- Closes the rear end of a spindle's bearing sleeve: grease stays in, belt dust stays out.
- Sleeve: end face is the datum; bore 140 mm, outside 200 mm, six M8 threads on a 172 mm circle.
- Bearings: their outer rings end 12 mm inside the sleeve and slide endways with heat. They must not be clamped.
- On the spindle turns a ring of 108 mm, with two grooves down to 103 mm. These lie 2 to 6 and 10 to 14 mm outside the datum.
- A lock nut, 120 mm across, turns from 22 mm outside the datum.
- Speed 4,000 rpm; no load but its own weight.
- 300 a year.

At 4,000 rpm the ring's surface moves at 23 m/s, too fast for a plain rubbing lip to last. The cap seals by a narrow gap instead. Its bore is 108.8 mm, 0.4 mm clear of the ring all round. Two grooves of 115 mm face those in the ring. Together they make chambers 4 mm wide, where grease and dust lose their speed.

The gap is only even if the cap is centred, so a spigot of 139.94 mm enters the sleeve. Spigot and bore are turned in one chucking. The spigot is 5 mm long and stays 7 mm away from the bearings, which remain free to slide.

The flange is 194 mm across and 20 mm thick. That holds both grooves, sinks the M8 heads, and ends 2 mm before the lock nut. C45 ring stock is enough, blackened against rust.

The model, in CadQuery:

```python
"""Rear cap. z runs along the spindle from the face of its nose; the datum, the sleeve's end face, lies on z = 385, and outside the sleeve is +z."""

import cadquery as cq

CLEAR = {5: 5.5, 6: 6.6, 8: 9, 10: 11, 12: 13.5, 16: 17.5}
COUNTERBORE = {5: 10, 6: 11, 8: 14.5, 10: 17.5, 12: 20}
SLEEVE_Z = (70, 385)
REAR_CAP_CIRCLE = 172
SPINDLE_CAP_THICK = 20
SPINDLE_CAP_GRIP = 11


def rim(d, z0, z1, start=0, end=0):
    """Radius and z of one step of a profile, with its chamfers; in a bore these are negative."""
    r = d / 2
    return [*[(r - start, z0)] * bool(start), (r, z0 + abs(start)), (r, z1 - abs(end)), *[(r - end, z1)] * bool(end)]


REAR_CAP_FACE = SLEEVE_Z[1] + SPINDLE_CAP_THICK
REAR_CAP_OUTSIDE = [*rim(139.94, SLEEVE_Z[1] - 5, SLEEVE_Z[1], 0.5), *rim(194, SLEEVE_Z[1], REAR_CAP_FACE, 0.5, 1)]
REAR_CAP_INSIDE = rim(108.8, SLEEVE_Z[1] - 5, REAR_CAP_FACE, -0.5)

cap = (
    cq.Workplane("XZ")
    .polyline(REAR_CAP_OUTSIDE + REAR_CAP_INSIDE[::-1])
    .close()
    .revolve(360, (0, 0, 0), (0, 1, 0))
)

for z in (2, 10):
    cap = cap.cut(cq.Workplane("XY", origin=(0, 0, SLEEVE_Z[1] + z)).circle(115 / 2).extrude(4))

# Clearance holes down -z from where the heads bear, and counterbores above.
cap = (
    cap.faces(">Z")
    .workplane(origin=(0, 0, REAR_CAP_FACE))
    .polarArray(REAR_CAP_CIRCLE / 2, 0, 360, 6)
    .cboreHole(CLEAR[8], COUNTERBORE[8], SPINDLE_CAP_THICK - SPINDLE_CAP_GRIP)
)

result = cap
```
